This part hangs a folding leg frame from the side of a platform deck, and carries the frame's latch. Datum is the frame's pivot axis, x outboard, z up.

- Deck side: a flat aluminium wall, 1.6 mm thick, from z = 30 to 70, ending at x = 52. Beyond it an end rail slides past 0.5 mm behind this part, after fitting.
- Pivot: a 9.95 mm shoulder, 1,710 N.
- Stop: the frame's stop face rises outboard at 15° through the datum, usable from 39 to 85 mm. It pushes with 2,750 N at 70 mm.
- Latch: turns on a pin with a 6 mm tail at (58.5, 56.1), and pulls with 1,750 N. Its 6 x 2 mm tab reaches in at (49.7, 28.9) when shut, long side square to the stop face. Stop it 14° open and 2° past shut.
- Latch spring: its 2 mm wire end anchors at (71.6, 41.0).

The foot load is 1,100 N, 175 mm outboard. Site weather; 40,000 a year.

Everything lies in one plane beside the deck, so a flat plate does the job: 2.5 mm S355, pierced and blanked from coil, tumbled and powder coated. The pivot bears on it with 1,710 / (9.95 × 2.5) = 69 MPa.

The lower edge is straight along the 15° line, so it lands on the stop face over some 26 mm.

Four 5.1 mm holes take rivets into the deck wall, at x = -14 and 42, z = 40 and 60. The foot load turns the plate about their centre with 1,100 × 161 mm = 177 Nm. With the direct load, that is nearly 1.8 kN on the worst rivet, so these should be structural ones.

The latch pin's hole is countersunk from behind, which lets its end finish flush and the rail slide past. A window round the tab's path stops the latch both ways, with no added piece. A 2.6 mm hole anchors the spring.

The part in CadQuery (millimetres):

```python
"""Latch plate, drawn flat: the brief's z is y here, and the plate's back, which lies on the deck, is at z = 0."""

from math import cos, radians, sin, tan
import cadquery as cq

DECK_W = 450
LEAN, FLARE = 15, 4
PLATE_T, PLATE_R, EAR = 2.5, 2, 19  # sheet, inside bend radius, half width of the ears
PIVOT_HOLE = 10.2
NYLON = dict(bore=10.5, d=20, t=2)
EAR_Y = DECK_W / 2 + PLATE_T + NYLON["t"]  # inner face of the leg plate's ear
KNEE_V = -14  # below its ear the leg plate bends out to the flare of the legs
DECK_RIVETS = [(x, z) for x in (-14, 42) for z in (40, 60)]  # from the pivot
UPPER_V = -24
UPPER_U = 9
LEG_U = 62
LATCH_T = 2
LATCH_R = 3
LATCH_REACH = 63
LATCH_PLAY = 0.3
TAB_X, TAB_Y, TAB_W = -24, 11.5, 6  # the latch's tab takes the spring, and runs in a window of the plate
SPACER_L = 7.5
COIL_R = 8.8
ANCHOR_X = -18
ANCHOR_HOLE = 2.6
PIN = dict(head=11, shoulder=8, length=LATCH_T + LATCH_PLAY, tail=6, upset=9)
PLAY = 0.2
RIVET_HOLE = 5
COAT = 0.1  # holes in coated pieces are larger
COATED_HOLE = RIVET_HOLE + COAT
UNLATCH = 14
LATCH_REST = -2
SIN, COS = (f(radians(LEAN)) for f in (sin, cos))


def leaned(u, v):
    """A point of the leg frame, as x and z from the pivot."""
    return u * COS - v * SIN, u * SIN + v * COS


def swung(x, y, angle):
    """A point of the latch that is opened by angle, as x and z from the pivot."""
    a = radians(90 + LEAN + angle)
    return LATCH_AT[0] + x * cos(a) - y * sin(a), LATCH_AT[1] + x * sin(a) + y * cos(a)


LATCH_GAP = SPACER_L + LATCH_PLAY / 2  # from its plate
# the stud stands square to the flared leg, and meets the latch this far out from the knee
STUD_OUT = DECK_W / 2 + PLATE_T + LATCH_GAP - (EAR_Y + PLATE_T + PLATE_R)
STUD_V = KNEE_V + (UPPER_V - KNEE_V) / cos(radians(FLARE)) + STUD_OUT * tan(radians(FLARE))
LATCH_AT = leaned(LEG_U + UPPER_U, STUD_V + LATCH_REACH)
TAB_FAR, TAB_NEAR, TAB_FACE = TAB_X - TAB_W / 2, TAB_X + TAB_W / 2, TAB_Y + LATCH_R
DECK_PLATE_OUTLINE = [
    (*leaned(EAR, 4), 3), (*leaned(EAR, -EAR), EAR - 1), (*leaned(-EAR, -EAR), EAR - 1), (*leaned(-EAR, 33), 30), (-27, 69, 3), (31, 69, 1.5), (33, 73, 1.5),
    (70, 73, 13), (*leaned(84, 0), 2), (*leaned(55, 0), 10), (*leaned(40, 4), 10)]
WINDOW_OUTLINE = [(*swung(x, y, angle), 1.3) for x, y, angle in (
    (TAB_FAR - 2, TAB_FACE + LATCH_T, LATCH_REST), (TAB_NEAR + 2, TAB_FACE + LATCH_T, LATCH_REST), (TAB_NEAR + 2, TAB_FACE, UNLATCH), (TAB_FAR - 2, TAB_FACE, UNLATCH))]


def rounded(corners):
    """A closed outline through corners of x, y and radius."""
    points = [cq.Vector(x, y, 0) for x, y, _ in corners]
    outline = cq.Workplane("XY")
    for i, (_, _, r) in enumerate(corners):
        corner = points[i]
        back = (points[i - 1] - corner).normalized()
        ahead = (points[(i + 1) % len(points)] - corner).normalized()
        half = back.getAngle(ahead) / 2
        start = corner + back * (r / tan(half))
        middle = corner + (back + ahead).normalized() * (r / sin(half) - r)
        end = corner + ahead * (r / tan(half))
        outline = outline.lineTo(start.x, start.y) if i else outline.moveTo(start.x, start.y)
        outline = outline.threePointArc((middle.x, middle.y), (end.x, end.y))
    return outline.close()


PIN_HOLE, ANCHOR_AT = PIN["tail"] + PLAY, swung(ANCHOR_X, -COIL_R, 0)

plate = (
    rounded(DECK_PLATE_OUTLINE).extrude(PLATE_T)
    .cut(rounded(WINDOW_OUTLINE).extrude(PLATE_T))
    .faces(">Z").workplane(origin=(0, 0, 0)).hole(PIVOT_HOLE)
    .faces(">Z").workplane(origin=(0, 0, 0)).pushPoints(DECK_RIVETS).hole(COATED_HOLE)
    .faces(">Z").workplane(origin=(0, 0, 0)).pushPoints([ANCHOR_AT]).hole(ANCHOR_HOLE)
    .faces("<Z").workplane(origin=(*LATCH_AT, 0)).cskHole(PIN_HOLE, PIN["upset"], 90)  # countersunk from behind
)

result = plate
```
